The upper busbar joint of each phase needs a contact piece between the customer's bar and a copper terminal that is cast into an epoxy column. It carries 630 A continuously and 25 kA for one second.

Measure forward from the column's axis. The terminal's flat seat is 100 mm out and 70 mm across. It has an M16 thread in the centre and two M6 threads opposite each other, 29 mm from the centre, to keep the piece in place when no bar is fitted. The bar must seat at 112 mm; it has a 17 mm hole and is clamped by one M16 screw, right through into the terminal. The piece should also offer four M8 threads on a 58 mm circle.

Around it stands a resin rim that ends at 110 mm. The recess inside the rim is 83 mm across at its floor. Indoor air. There are three phases to a unit, so 1,500 a year.

Current has to cross two flat joints here, so I want a solid disc of copper with a large face on each side, silvered against oxide. It is turned from bar and then drilled.

The positions set its thickness at 12 mm. It then stands 2 mm proud of the resin rim, so the M16 screw squeezes only copper and never the epoxy. At 73 mm it covers the whole 70 mm seat and leaves 5 mm to the recess's wall. After the holes and the rounded edge, about 3,300 mm² of face remain for the bar: 630 / 3,300 = 0.19 A/mm².

The centre hole is 17 mm, like the bar's. The two M6 heads sink 6.5 mm into counterbores, so they lie 0.5 mm below the face and the bar rests flat. The four M8 threads go right through, which gives them 12 mm of copper, and are countersunk to 8.8 mm so that no burr lifts the bar. The front edge is rounded to 1 mm.

The model, in build123d:

```python
"""Upper face. The bar seats at z = 0, which is 112 mm out from the column's axis; z points forward, so the terminal's seat is at z = -12."""

from build123d import *

FACE_D = 73
FACE_T = 12
FACE_BORE = 17
FACE_BURR = 0.4
FACE_SCREW_R, FACE_SCREW_ANGLE, FACE_SINK, FACE_SINK_D, FACE_SCREW_HOLE = 29, 45, 6.5, 12, 6.6
UPPER_CIRCLE = 58
DOWN = (Align.CENTER, Align.CENTER, Align.MAX)


def face_screw_places():
    return PolarLocations(FACE_SCREW_R, 2, FACE_SCREW_ANGLE, rotate=False)


def face_disc():
    with BuildPart() as disc:
        Cylinder(FACE_D / 2, FACE_T, align=DOWN)
        fillet(disc.edges().sort_by(Axis.Z)[-1], 1)
    return disc.part


circle = UPPER_CIRCLE
thread = 8

with BuildPart() as face:
    add(face_disc())
    Hole(FACE_BORE / 2)
    with PolarLocations(circle / 2, 4):
        CounterSinkHole(thread / 2, thread / 2 + FACE_BURR, counter_sink_angle=90)
    with face_screw_places():
        CounterBoreHole(FACE_SCREW_HOLE / 2, FACE_SINK_D / 2, FACE_SINK)

result = face.part
```
